Two of these clamp a central bar and carry a finger loop, forming the pull link of a toy hand whose length can be changed.
- Datum: the pin at the front of the central bar, with all distances measured backward from it.
- Central bar: 5.3 mm holes at 16, 30, 38 and 46 mm. Two posts of 5 mm diameter with 12 mm heads clamp through it.
- Loop: on a third 5 mm post, at 63 mm in the normal setting and at least 12 mm further back for shorter fingers.
- Washers of 11 mm diameter lie between the layers at each post.
- A moving rocker occupies the space within 10 mm of the pin.
- The pair shares a pull of 10 N.
- Set by hand, often, by children.
- 40,000 a year.

With only 5 N in each bar, I start from the two settings. A round hole at 16 mm locates the bar on the central one, and a hole at 63 mm carries the loop. Shifting the round hole to the central bar's 30 mm hole puts the loop at 77 mm, a gain of 14 mm.

The second clamping post stays in the central bar's 46 mm hole both times. Seen from this bar it sits at 46 mm in the first setting and at 32 mm in the second. A slot with end centres at 27 and 46 mm takes both, so the child moves the bars but not that post.

The bar is 11 mm wide, like the washers, with round ends. Beside the slot 2.85 mm of wood remains on each edge: 5 N over 11.4 mm² is under 0.5 MPa. The front end lies 10.5 mm from the pin, just clear of the rocker. Plywood of 2 mm, cut by laser with the grain lengthwise, is ample.

CAD program (FreeCAD, mm):

```python
"""Slotted bar."""

import FreeCAD as App
import Part
from FreeCAD import Vector

PLY = 2
POST_HOLE = 5.3
BAR_WIDE = 11
LINK_HOLES = (16, 46, 63)  # from the rocker's pin
LINK_SLOT_START = 27


def slot(x1, x2, wide):
    """A slot PLY thick, its end arcs centred at x1 and x2 (x1 < x2)."""
    r = wide / 2
    edges = [
        Part.LineSegment(Vector(x1, -r, 0), Vector(x2, -r, 0)).toShape(),
        Part.Arc(Vector(x2, -r, 0), Vector(x2 + r, 0, 0), Vector(x2, r, 0)).toShape(),
        Part.LineSegment(Vector(x2, r, 0), Vector(x1, r, 0)).toShape(),
        Part.Arc(Vector(x1, r, 0), Vector(x1 - r, 0, 0), Vector(x1, -r, 0)).toShape(),
    ]
    return Part.Face(Part.Wire(edges)).extrude(Vector(0, 0, PLY))


def holes(places, d):
    return [Part.makeCylinder(d / 2, PLY, Vector(x, y, 0)) for x, y in places]


first, second, last = LINK_HOLES
bar = slot(-last, -first, BAR_WIDE)
bar = bar.cut(slot(-second, -LINK_SLOT_START, POST_HOLE))
for hole in holes([(-first, 0), (-last, 0)], POST_HOLE):
    bar = bar.cut(hole)

result = bar
Part.show(result)
```
